For a 34 g toy quadcopter we need the propeller that turns anticlockwise seen from above, 600,000 a year. It goes on a plain 0.8 mm shaft standing 5 mm above the motor's face, where the motor's housing rises 1.2 mm round it; the motor gives 0.75 N mm at 30,000 rpm, and we want 0.17 N of lift from that. The next rotor is 62 mm away, and the body stays below the motor's face everywhere under the blades. It'll hit walls and furniture, and users should be able to change it without tools.

At 45.6 mm across, the disc leaves 16 mm to its neighbour. Lifting 0.17 N, it draws air down at about 6.6 m/s. At 15 mm radius the blade moves at 47 m/s, so the air arrives at 8°; I pitch the blade 11° there. Further in the blade is slower, so it is steeper there: 17° at 9 mm, against 8° near the tip. The blade is widest, 8.5 mm, at 15 mm radius.

Polypropylene bends in a crash where a stiffer plastic would snap, and it moulds well in blades 0.8 mm thick at the crown and 0.4 mm at the edges.

The hub's bore is 0.75 mm, a press fit on the shaft, so it pushes on and pulls off by hand. A shoulder stops the shaft's end, with a 0.5 mm vent above it to let the air out. That sets the hub 0.3 mm above the housing. The hub's head runs down into both blade roots, which leaves no thin slivers of steel in the mould.

CAD program (build123d, mm):

```python
"""Propeller CCW."""

import functools
import math
from build123d import *

MOTOR_TOP = 26.7
SHAFT_OUT = 5
HUB_D, HUB_Z, HUB_TOP, HUB_BORE, HUB_VENT = 4.2, 28.2, 32.6, 0.75, 0.5
NECK_D, NECK_TOP, HEAD_Z = 3.4, 29.9, 30.5
BLADE_EDGE, BLADE_T = 0.4, 0.8
BLADE = (  # radius, width in plan, pitch angle, height of the underside's middle
    (1.2, 2.9, 34, 29.6), (3, 3.9, 29, 29.65), (6, 5.6, 22, 29.8), (9, 7.1, 17, 29.9), (12, 8.1, 13.5, 30),
    (15, 8.5, 11, 30.1), (17.5, 8.3, 10, 30.2), (19.5, 7.4, 9, 30.2), (21, 6.0, 8.5, 30.2), (22, 4.3, 8, 30.2),
    (22.6, 2.5, 8, 30.2), (22.8, 1.2, 8, 30.2),
)
AEROFOIL = ((1, 0), (0.88, 0.66), (0.6, 0.94), (0, 1), (-0.6, 0.96), (-0.88, 0.72), (-1, 0))  # place across the chord, share of the crown
ON_FLOOR = (Align.CENTER, Align.CENTER, Align.MIN)


def tan(angle):
    return math.tan(math.radians(angle))


def near(shapes, *places):
    return [min(shapes, key=lambda s: (s.center() - Vector(p)).length) for p in places]


def propeller(hand):
    """Blades along y; hand 1 turns anticlockwise seen from above."""
    with BuildPart() as blade:
        for radius, width, pitch, z in BLADE:
            rise, crown = -hand * width / 2 * tan(pitch), (BLADE_T - BLADE_EDGE) * min(1, width / 3.5)
            with BuildSketch(Plane.XZ.offset(-radius)):
                with BuildLine():
                    Polyline((-width / 2, z - rise + BLADE_EDGE), (-width / 2, z - rise), (width / 2, z + rise), (width / 2, z + rise + BLADE_EDGE))
                    Spline(*[(across * width / 2, z + across * rise + BLADE_EDGE + fill * crown) for across, fill in AEROFOIL])
                make_face()
        loft()
    with BuildPart() as shoulder:  # the head runs down into each blade, so that no steel is shut in between them
        _, width, pitch, z = BLADE[0]
        with BuildSketch(Plane.XZ):
            half, rise = width / 2 + 0.1, -hand * width / 2 * tan(pitch)
            Polygon((-half, min(z - rise + BLADE_EDGE / 2, HEAD_Z - 0.1)), (0, z + BLADE_EDGE / 2), (half, min(z + rise + BLADE_EDGE / 2, HEAD_Z - 0.1)), (half, HEAD_Z), (-half, HEAD_Z), align=None)
        extrude(amount=-HUB_D)
        Cylinder(HUB_D / 2, HUB_TOP, align=ON_FLOOR, mode=Mode.INTERSECT)
    with BuildPart() as prop:
        with BuildSketch(Plane.XZ) as hub:
            Polygon((0, HUB_Z), (NECK_D / 2, HUB_Z), (NECK_D / 2, NECK_TOP), (HUB_D / 2, HEAD_Z), (HUB_D / 2, HUB_TOP), (0, HUB_TOP), align=None)
            fillet(near(hub.vertices(), (HUB_D / 2, HUB_TOP)), HUB_D / 2 - 0.2)
        revolve(axis=Axis.Z)
        with PolarLocations(0, 2):
            add([blade.part, shoulder.part])
        with BuildSketch(Plane.XZ):  # press fit on the 0.8 mm shaft, whose end meets a shoulder under the vent
            seat = MOTOR_TOP + SHAFT_OUT
            Polygon((0, HUB_Z), (HUB_BORE / 2 + 0.3, HUB_Z), (HUB_BORE / 2, HUB_Z + 0.3), (HUB_BORE / 2, seat), (HUB_VENT / 2, seat), (HUB_VENT / 2, HUB_TOP), (0, HUB_TOP), align=None)
        revolve(axis=Axis.Z, mode=Mode.SUBTRACT)
    return prop.part


@functools.cache
def make_propeller_ccw():
    return propeller(1)


result = make_propeller_ccw()
```
